In a pool robot's turning jet cap, this piece closes the underside and leads 0.7 L/s from the pump to the nozzle. The jet should give 1.1 N and turn the cap with about 9 N mm. Heights are from the top of the pump's fixed rim, which is 58.3 mm inside and 62.6 mm outside; x points to the nozzle. The cap runs round that rim, lifts by 0.4 mm and shifts by 0.1 mm, and little water may leak there. Fixed vanes inside the rim reach up to -4.5 mm. The crown's underside is a sphere of 327.5 mm radius, 24.5 mm up at the axis; the nozzle's inside is 35 to 37 mm wide, with its roof 29 mm up at x = 58. Inside this piece's wall a ring hangs from the crown down to 19 mm; it is 68 mm across outside and open for 41° to each side of x. Bosses with 2.4 mm pilots end at -0.5 mm, at y = ±42.5. The skirt's inner radius is 68.7 mm, with a pad 9 mm wide at x = -13 from y = 62 outward. A fixed deck lies at -9.7 mm. 50,000 a year, in sun and chlorine.

Thrust sets the throat: 0.7 L/s through 440 mm² leaves at 1.6 m/s and gives 1.1 N. The channel is about 13 mm wide and 34 mm high at its end, and runs 8 mm beside the axis, so the jet turns the cap with 9 N mm.

A rubbing seal at the rim would eat that torque. Instead the duct straddles the rim as a labyrinth: a lip hangs 3.5 mm down inside, with 0.45 to 0.5 mm of gap on both sides, more than the cap's sideways play. Some leakage remains.

The floor is 2.5 mm thick, 130 mm across, with a tongue under the nozzle and a notch for the pad. Its underside is 2 mm above the deck. The wall rises from it to the crown and tapers by 0.55°, so ASA moulds without slides. Two 2.9 mm screws enter from below, their heads sunk in the bosses, clear of the deck.

The model, in CadQuery:

```python
"""Cap duct. The top of the pump's rim, the brief's zero for heights, is at z = 122 here."""

import math
import cadquery as cq

DRAFT, LEAST_DRAFT = 1, 0.55
CLEAR = 3.2
CAP_R, CAP_BASE, CAP_APEX, CROWN_R, CAP_WALL = 71.2, 114, 149, 330, 2.5
NOZZLE_W = 42
NOZZLE_TOP = (61.7, 153.4)
NOZZLE_CHIN = (66, 118)
THROAT_ROOF = ((20, 144), (36, 146), (50, 148.2))
CAP_SCREWS, CAP_BOSS_Z = ((0, 42.5), (0, -42.5)), 121.5
DUCT_R, DUCT_T, DUCT_FLOOR_R, DUCT_FLOOR_Z, DUCT_TONGUE = 36, 2.5, 65, 114.3, 43
DUCT_MOUTH, DUCT_NECK, DUCT_END = 17, 52, 58  # a throat of 440 mm2 makes 2,520 L/h a jet of 1.6 m/s and 1.1 N
JET_OFFSET = 8  # the jet leaves so far beside the axis and turns the cap anticlockwise with 9 N mm
LABYRINTH_GAP, LABYRINTH_LIP, LABYRINTH_T = 0.45, 3.5, 1.8  # the duct straddles the shroud's rim
PIVOT_X = -13
HUB_PAD_W, HUB_PAD_Y = 9, 62  # the pad on the cap's skirt, which the floor's notch clears
SHROUD_R = 29
SHROUD_WALL = 2.3
SHROUD_TOP = 122


def polar(r, angle):
    return r * math.cos(math.radians(angle)), r * math.sin(math.radians(angle))


def beyond(a, b, distance):
    """The point so far past b on the line from a."""
    k = distance / math.dist(a, b)
    return b[0] + k * (b[0] - a[0]), b[1] + k * (b[1] - a[1])


def lean(height, draft=DRAFT):
    return abs(height) * math.tan(math.radians(draft))


def peg(d, root, tip, draft=DRAFT):
    """A drafted boss or core pin, d across at its tip."""
    return cq.Workplane(obj=cq.Solid.makeCone(
        d / 2 + lean(tip - root, draft), d / 2, abs(tip - root),
        cq.Vector(0, 0, root), cq.Vector(0, 0, math.copysign(1, tip - root))))


def tapered(points, root, tip, draft=DRAFT):
    """A convex outline drawn from the height root to tip, narrowing by the draft."""
    return cq.Workplane("XY", origin=(0, 0, root)).polyline(points).close().extrude(tip - root, taper=draft)


def rib(x0, x1, y0, y1, root, tip, draft=0.6):
    """A drafted rib or wall with that footprint at its root."""
    return tapered([(x0, y0), (x1, y0), (x1, y1), (x0, y1)], root, tip, draft)


def turned(*points):
    """An outline of r, z revolved about Z."""
    return cq.Workplane("XZ").polyline(points).close().revolve(360, (0, 0, 0), (0, 1, 0))


def crown(depth):
    """A cone of the cap's diameter under its spherical top, or under a surface so much deeper."""
    r, apex, ball = CAP_R - depth, CAP_APEX - depth, CROWN_R - depth
    bottom = CAP_BASE - bool(depth)
    edge = (r - 0.6, apex - ball + math.sqrt(ball ** 2 - (r - 0.6) ** 2))
    half = math.asin((r - 0.6) / ball) / 2
    middle = (ball * math.sin(half), apex - ball + ball * math.cos(half))
    return (
        cq.Workplane("XZ")
        .moveTo(0, apex)
        .lineTo(0, bottom)
        .lineTo(r, bottom)
        .lineTo(*edge)
        .threePointArc(middle, (0, apex))
        .close()
        .revolve(360, (0, 0, 0), (0, 1, 0))
    )


SHUT_TOP, SHUT_LOW = (NOZZLE_TOP[0] + 0.4, NOZZLE_TOP[1] - 1.1), (65, 120.8)


def nozzle_throat(play=0):
    half = NOZZLE_W / 2 - 2.2 - play
    roof_line = [(x, z - play) for x, z in (*THROAT_ROOF, SHUT_TOP)]
    return (
        cq.Workplane("XZ")
        .polyline([*roof_line, SHUT_LOW, (THROAT_ROOF[0][0], SHUT_LOW[1])])
        .close()
        .extrude(NOZZLE_W, both=True)
        .intersect(rib(0, 90, -half, half, NOZZLE_CHIN[1], NOZZLE_TOP[1] + 1, 2))
    )


def duct_block(inset, length, root, tip):
    """The duct's round chamber, the funnel beside it and the straight mouth, all drafted."""
    r = DUCT_R - inset
    right, left = JET_OFFSET - DUCT_MOUTH / 2 + inset, JET_OFFSET + DUCT_MOUTH / 2 - inset
    right_start, right_neck = polar(r, -42), (DUCT_NECK - inset / 2, right)
    left_start, left_neck = polar(r, 62), (DUCT_NECK, left)
    # the funnel's ends reach 3 mm into the chamber and the mouth
    funnel = [
        beyond(right_neck, right_start, 3),
        beyond(right_start, right_neck, 3),
        beyond(left_start, left_neck, 3),
        beyond(left_neck, left_start, 3),
    ]
    return (
        peg(2 * (r - lean(tip - root, LEAST_DRAFT)), root, tip, LEAST_DRAFT)
        .union(tapered(funnel, root, tip, LEAST_DRAFT))
        .union(rib(DUCT_R, length, right, left, root, tip, LEAST_DRAFT))
    )


top, high = DUCT_FLOOR_Z + DUCT_T, NOZZLE_TOP[1]
inner, outer, roof, lip = SHROUD_R + 0.1 - LABYRINTH_GAP, SHROUD_R + SHROUD_WALL + LABYRINTH_GAP, SHROUD_TOP + 0.5, SHROUD_TOP - LABYRINTH_LIP

wall = (
    duct_block(0, DUCT_END, top, high)
    .cut(duct_block(DUCT_T - 0.7, DUCT_END + 5, high, top - 1))
    .intersect(crown(CAP_WALL + 0.05).union(nozzle_throat(0.05)))
)

floor = cq.Workplane("XY", origin=(0, 0, DUCT_FLOOR_Z))
tongue = (
    floor.circle(CAP_R - CAP_WALL - 0.4).extrude(DUCT_T)
    .intersect(floor.center(CAP_R / 2, 0).rect(CAP_R, DUCT_TONGUE).extrude(DUCT_T))
)
notch = (
    floor.center(PIVOT_X, HUB_PAD_Y - 0.5 + HUB_PAD_W / 2)
    .rect(HUB_PAD_W + 2, HUB_PAD_W)
    .extrude(DUCT_T)
    .edges("|Z")
    .fillet(1)
)
duct = (
    floor.circle(DUCT_FLOOR_R).extrude(DUCT_T)
    .union(tongue)
    .cut(floor.circle(outer + 1).extrude(DUCT_T))
    .cut(notch)
    .union(turned((outer + 0.6, DUCT_FLOOR_Z), (DUCT_R - 1.2, DUCT_FLOOR_Z), (DUCT_R - 1.4, roof + LABYRINTH_T), (inner - LABYRINTH_T + 0.1, roof + LABYRINTH_T), (inner - LABYRINTH_T, lip),
                  (inner - 0.05, lip), (inner, roof), (outer, roof), (outer + 0.1, DUCT_FLOOR_Z + 0.5)))
    .union(wall)
)
for x, y in CAP_SCREWS:
    duct = (
        duct.union(peg(10, top, CAP_BOSS_Z).translate((x, y, 0)))
        .cut(peg(6.4, DUCT_FLOOR_Z, CAP_BOSS_Z - DUCT_T).translate((x, y, 0)))
        .cut(floor.center(x, y).circle(CLEAR / 2).extrude(CAP_BOSS_Z - DUCT_FLOOR_Z))
    )

result = duct
```
